Each drive wheel of our mower gets an outer trim, two per machine, so 60,000 a year. It should look like five spokes and let the coloured dish behind it show through.

Your part sits on the dish. Take the dish's face as z = 0, outward positive. Round the face stands a rim with an inner radius of 77.4 mm, 6.7 mm high. At the centre is a hole for a 2.9 x 9.5 mm screw that comes from behind, and at radius 40 a 3.2 mm hole through the dish's 2 mm thickness. Five hooks, 5.6 mm wide, poke through the face at radii 54 to 57, every 72° starting in line with that small hole, and stand 3.6 mm proud.

This is the widest point of the machine. It scrapes along walls and gets kicked, in sun and mud. No screw head should show.

The hooks fix where the spokes go. I put the five spokes over them, hollow underneath, so the 3.6 mm hooks have room, and place the windows in the sectors between.

The cover is a shallow shell 154.4 mm across, 0.2 mm inside the dish's rim all round, which hides the joint and passes side knocks into the rim. It rises to 10 mm at the middle and falls toward the edge, so a wall slides off it. Between the spokes the floor drops to 3 mm above the dish, and a bevelled window in each sector shows the colour.

Walls are about 2 mm throughout, including the sides of the spokes, which act as ribs. A central boss with a 2.3 mm pilot takes the screw from behind. A 3 mm pin in the dish's small hole stops the cover from turning on that one screw.

I mould it in ASA for sunlight. The plastic enters at the end of the pin, so the visible face and close-fitting rim carry no gate mark.

CAD program (build123d, mm):

```python
"""Wheel cover. The dish's face lies at z = 12.5 here, and outward is up."""

import math
from build123d import *

TREAD = 18
SPOKES = 5
DISH_Z = 10.5
DISH_T = 2
COVER_R = 77.2
COVER_PIN_R = 40
SECTOR = [(20, -6, 2), (59.5, -37, 1.5), (79.5, 0, 55), (59.5, 37, 1.5), (20, 6, 2)]
PETAL = [(62, -25), (62, -17), (38, 11), (28, 3), (28, -11)]  # radius and angle of each corner of a window
SHORT = (2.3, 6.4, 3.3)
UP = Vector(0, 0, 1)


def slope(degrees):
    return math.tan(math.radians(degrees))


def polar(r, degrees):
    return r * math.cos(math.radians(degrees)), r * math.sin(math.radians(degrees))


def outline(corners, z=0, grow=0):
    """A level wire through corners (x, y, radius), moved outward by grow."""
    spots = [Vector(c[0], c[1], z) for c in corners]
    hand = math.copysign(1, sum(a.cross(b).Z for a, b in zip(spots, spots[1:] + spots[:1])))
    bends = []
    for k, spot in enumerate(spots):
        come, go = (spot - spots[k - 1]).normalized(), (spots[(k + 1) % len(spots)] - spot).normalized()
        spot += (come + go).cross(UP) * (hand * grow / (1 + come.dot(go)))
        if len(corners[k]) < 3 or not corners[k][2]:
            bends.append([spot])
            continue
        r, half = max(corners[k][2] + grow * hand * math.copysign(1, come.cross(go).Z), 0.3), math.acos(come.dot(go)) / 2
        bends.append([spot - come * r * math.tan(half), spot + (go - come).normalized() * (r / math.cos(half) - r), spot + go * r * math.tan(half)])
    edges = []
    for bend, after in zip(bends, bends[1:] + bends[:1]):
        if len(bend) == 3:
            edges.append(Edge.make_three_point_arc(*bend))
        edges.append(Edge.make_line(bend[-1], after[0]))
    return Wire(edges)


def stack(corners, *levels, on=Plane.XY):
    """The outline lofted through levels (height, grow)."""
    return Solid.make_loft([on * outline(corners, z, grow) for z, grow in levels], ruled=True)


def peg(at, d, z0, z1, draft=0.6, on=Plane.XY):
    """A round boss or core pin, d across at z0, narrowing toward z1."""
    seat = Plane(on.from_local_coords((at[0], at[1], z0)), x_dir=on.x_dir, z_dir=on.z_dir * (z1 - z0))
    return Solid.make_cone(d / 2, d / 2 - abs(z1 - z0) * slope(draft), abs(z1 - z0), seat) if draft else Solid.make_cylinder(d / 2, abs(z1 - z0), seat)


def turned(profile, at=(0, 0), arc=360, start=0):
    """The corners (r, z, radius) revolved about an upright axis."""
    return Pos(*at) * Rot(0, 0, start) * Solid.revolve(Face(Plane.XZ * outline(profile)), arc, Axis.Z)


def spun(solid, count, start=0):
    return [Rot(0, 0, start + 360 * k / count) * solid for k in range(count)]


foot, floor, face = DISH_Z + DISH_T, DISH_Z + 5, TREAD + 4.5
with BuildPart() as cover:
    add(turned([(0, foot), (COVER_R, foot), (COVER_R - 0.2, TREAD + 0.6), (73.6, TREAD + 1), (72.8, TREAD + 2.3), (22, face), (0, face)]))
    add(spun(stack(SECTOR, (floor, -3.2), (face + 0.5, 0.8)), SPOKES, 180 / SPOKES), mode=Mode.SUBTRACT)
    room = turned([(0, foot), (COVER_R - 2, foot), (COVER_R - 2.2, TREAD - 1.2), (72, TREAD - 0.9), (71.4, TREAD + 0.3), (22, face - 2), (0, face - 2)])
    add(room.cut(*spun(stack(SECTOR, (floor - 2, -2), (face, 3)), SPOKES, 180 / SPOKES)), mode=Mode.SUBTRACT)
    add(spun(stack([(*polar(*p), 1.5) for p in PETAL], (floor - 2.1, -0.5), (floor - 1.3, -0.4), (floor + 0.1, 0.9)), SPOKES, 180 / SPOKES), mode=Mode.SUBTRACT)
    add([peg((0, 0), SHORT[1], foot, face - 1, -0.6), peg((COVER_PIN_R, 0), 3, DISH_Z, face - 2, -0.5)])
    add(peg((0, 0), SHORT[0], foot, face - 1.8, 0), mode=Mode.SUBTRACT)

result = cover.part
```
